- Keeps a swinging handle plate in its plane on a fixed shaft, by filling the space between the plate's bush and the frame.
- Shaft: 24.95 mm diameter.
- Measured from the frame plate's inner face, the bush's flange begins at 15.5 mm. The flange is 35 mm across.
- The handle must swing freely, with no more than about 1 mm of total side play here.
- Load: only the light side push of a hand on the handle. It may turn or stand still.
- Indoors, in plain view.
- Two per press, 3,000 a year.

This is a spacer with almost no load, so I use plain S235 tube cut to length and blackened, since it shows.

The space is 15.5 mm. I make the tube 14.5 mm long, which leaves 0.5 mm at each end, so the handle cannot bind.

A stock size of 28 x 1 mm gives a 26 mm bore, about 1 mm over the shaft. The tube hangs loose and needs no fitting. Its 28 mm outside stays well within the 35 mm flange, so the whole end ring bears on it.

The model, in CadQuery:

```python
"""Handle outer tube."""

import cadquery as cq

PLATE = 8  # side, handle and arm plates, links and supports
PLAY = 0.5  # at each end of a spacer tube
FRAME_Y, HANDLE_Y = 76, 51  # inner faces of the paired plates
PIVOT_FLANGE_T = 1.5
PIVOT_TUBE = (28, 1)  # diameter, wall


def tube(d, wall, length):
    return cq.Workplane("XY").circle(d / 2).circle(d / 2 - wall).extrude(length)


result = tube(*PIVOT_TUBE, FRAME_Y - HANDLE_Y - PLATE - PIVOT_FLANGE_T - 2 * PLAY)
```
